We need 200 rear panels a year for a lamp supply. All outside cables plug in here, and a fan blows 30 m³/h out through it. Origin: panel centre, from behind, mm.

- Case end: 245x131 recess, corner radius 3.5; M4 countersunk screws at (±115.75,±50.75).
- Fan, inside: (-22,-21), bore 76, M4 screws on a 71.5 square, 3 wide struts on both diagonals.
- Mains inlet, 28x44, at (-95,-18) and voltage selector, 34x20, at (-82,36): both snap in, with barbs 2.5 behind their flanges.
- D-sub 9: body 19.2x10.8 at (88,2), M3 screws 25 apart.
- Lamp socket, M20, at (90,-28); interlock sockets, M16, at (58,-4) and (58,-32). Each thread has a flat on top, 1.2 deep, and mustn't turn.
- Circuit board, inside: M3 at x -53, 22, 97 and y 28, 54.
- Regulator, cooled by the panel: M3 at (8,50).
- Earth terminals, inside: M4 at (-78,-52), (76,-52).

A 12 mm finger must not pass any opening.

Ten kinds of neighbour meet on one flat panel, so nearly all of its work is accurate holes. Laser-cut 5052-H32 gives them without a die. The plate is then drilled, countersunk, masked round its two earth holes and anodised black.

- **Thickness:** 2.5 mm, because the inlet and selector catch at that depth. It also takes the 1.5 mm deep countersinks and leaves 1 mm under them.
- **Outline:** 244.4 x 130.4 mm, 0.3 mm clear of the recess on each side.
- **Grille:** four rings of 4.4 mm slots are cut into the plate itself, with 2.6 mm webs between them. They stop a finger, so the fan needs no separate guard. The 4 mm spokes lie over the fan's struts, where little air passes anyway. About 25 cm² stays open, so the air leaves at 0.0083 / 0.0025 = 3.3 m/s.
- **Round sockets:** their holes are 0.3 mm over the thread and carry a matching flat, which stops them from turning.
- **Inside fittings:** their plain holes take pressed-in standoffs, studs and a nut, as 2.5 mm of sheet holds few turns of thread.
- **Earth terminals:** the lamp socket's earth wire ends at (76,-52) and the case's at (-78,-52), so the plate itself carries the earth between them. Anodising insulates. A 10 mm circle round each hole is therefore masked on the inside, and an M4 nut on each stud, 8.1 mm over its corners, clamps on bare metal.

CAD program (FreeCAD, mm):

```python
"""Rear plate."""

import math

import FreeCAD as App
import Part
from FreeCAD import Vector

CLEAR = {3: 3.4, 4: 4.5, 5: 5.5, 6: 6.6}
CLINCH = {3: (4.2, 6.3, 1.5), 4: (5.4, 7.9, 2), 5: (6.4, 8.7, 2)}  # shank, body, height
SUNK_HEAD = 7.5
STANDOFF_D = 4.2
STUD_D = 4


def corners(wide, high, at=(0, 0)):
    return [(at[0] + i * wide / 2, at[1] + j * high / 2) for i in (-1, 1) for j in (-1, 1)]


def shifted(points, *origins):
    return [(x + u, y + v) for x, y in origins for u, v in points]


PANEL_SCREWS = corners(231.5, 101.5)
REAR_EARTHS = [(-78, -52), (76, -52)]  # plate and starter socket
PLATE, PLATE_T = (244.4, 130.4, 3.5), 2.5
FAN_AT = (-22, -21)
FAN = (80, 80, 25)
FAN_HOLES = corners(71.5, 71.5)
FAN_SCREWS = shifted(FAN_HOLES, FAN_AT)
GRILLE_RADII, GRILLE_SLOT, GRILLE_SPOKE = (15, 22, 29, 36), 4.4, 4
INLET_AT, INLET_BODY = (-95, -18), (28, 44, 48)  # IEC 60320 C14
SELECTOR_AT = (-82, 36)
SELECTOR_BODY = (34, 20, 16)
STARTER_AT, STARTER_D = (90, -28), 20  # M20 x 1.5 mounting thread
INTERLOCKS, INTERLOCK_D = [(58, -4), (58, -32)], 16  # M12 A-coded sockets with an M16 x 1.5 mounting thread
SOCKET_FLAT = 1.2
SENSOR_AT = (88, 2)
DSUB_CUT = (19.6, 11.2)
DSUB_PITCH = 25
DSUB_POSTS, DSUB_HOLE = [(SENSOR_AT[0] + i * DSUB_PITCH / 2, SENSOR_AT[1]) for i in (-1, 1)], 3.2
REAR_BOARD_AT = (22, 41)
REAR_POSTS = [(x, y) for x in (-75, 0, 75) for y in (-13, 13)]
REGULATOR_AT = (14, 9)  # on the rear board, seen from inside
REGULATOR_NUT = (REAR_BOARD_AT[0] - REGULATOR_AT[0], REAR_BOARD_AT[1] + REGULATOR_AT[1])
REAR_STANDOFFS = shifted(REAR_POSTS, REAR_BOARD_AT)

CUT_T = 3 * PLATE_T  # cutters stand out on both sides of the plate
CUT_Z = -2 * PLATE_T


def block(wide, high, radius=0, thick=CUT_T):
    """Box centred on the plate's thickness, with rounded upright edges."""
    box = Part.makeBox(wide, high, thick, Vector(-wide / 2, -high / 2, -(PLATE_T + thick) / 2))
    if radius:
        upright = [e for e in box.Edges if abs(e.BoundBox.ZLength - thick) < 0.01]
        box = box.makeFillet(radius, upright)
    return box


def disc(d, at=(0, 0)):
    return Part.makeCylinder(d / 2, CUT_T, Vector(at[0], at[1], CUT_Z))


def plate(cut_outs):
    panel = block(*PLATE, thick=PLATE_T).cut(cut_outs)
    panel = panel.cut([disc(CLEAR[4], at) for at in PANEL_SCREWS])
    sink = (SUNK_HEAD - CLEAR[4]) / 2  # 90 degree countersink
    return panel.cut([Part.makeCone(CLEAR[4] / 2, SUNK_HEAD / 2, sink, Vector(x, y, -sink))
                      for x, y in PANEL_SCREWS])


def flatted(d):
    r = d / 2
    y = r - SOCKET_FLAT
    x = math.sqrt(r**2 - y**2)
    left, right = Vector(-x, y, CUT_Z), Vector(x, y, CUT_Z)
    section = Part.Wire([
        Part.Arc(left, Vector(0, -r, CUT_Z), right).toShape(),
        Part.LineSegment(right, left).toShape(),
    ])
    return Part.Face(section).extrude(Vector(0, 0, CUT_T))


cuts = []

# the grille is made with its spokes along x and y, then turned
spokes = [block(FAN[0], GRILLE_SPOKE), block(GRILLE_SPOKE, FAN[0])]
for r in GRILLE_RADII:
    ring = disc(2 * r + GRILLE_SLOT).cut(disc(2 * r - GRILLE_SLOT))
    slots = ring.cut(spokes)
    slots.rotate(Vector(0, 0, 0), Vector(0, 0, 1), 45)
    slots.translate(Vector(*FAN_AT, 0))
    cuts += slots.Solids

for at, body in ((INLET_AT, INLET_BODY), (SELECTOR_AT, SELECTOR_BODY)):
    cuts.append(block(body[0] + 0.3, body[1] + 0.3).translated(Vector(*at, 0)))
cuts.append(block(*DSUB_CUT, 2.5).translated(Vector(*SENSOR_AT, 0)))
for d, points in ((STARTER_D, [STARTER_AT]), (INTERLOCK_D, INTERLOCKS)):
    cuts += [flatted(d + 0.3).translated(Vector(*at, 0)) for at in points]
for d, points in ((CLEAR[4], FAN_SCREWS), (STUD_D, REAR_EARTHS), (STANDOFF_D, REAR_STANDOFFS),
                  (DSUB_HOLE, DSUB_POSTS), (CLINCH[3][0], [REGULATOR_NUT])):
    cuts += [disc(d, at) for at in points]

result = plate(cuts)
Part.show(result)
```
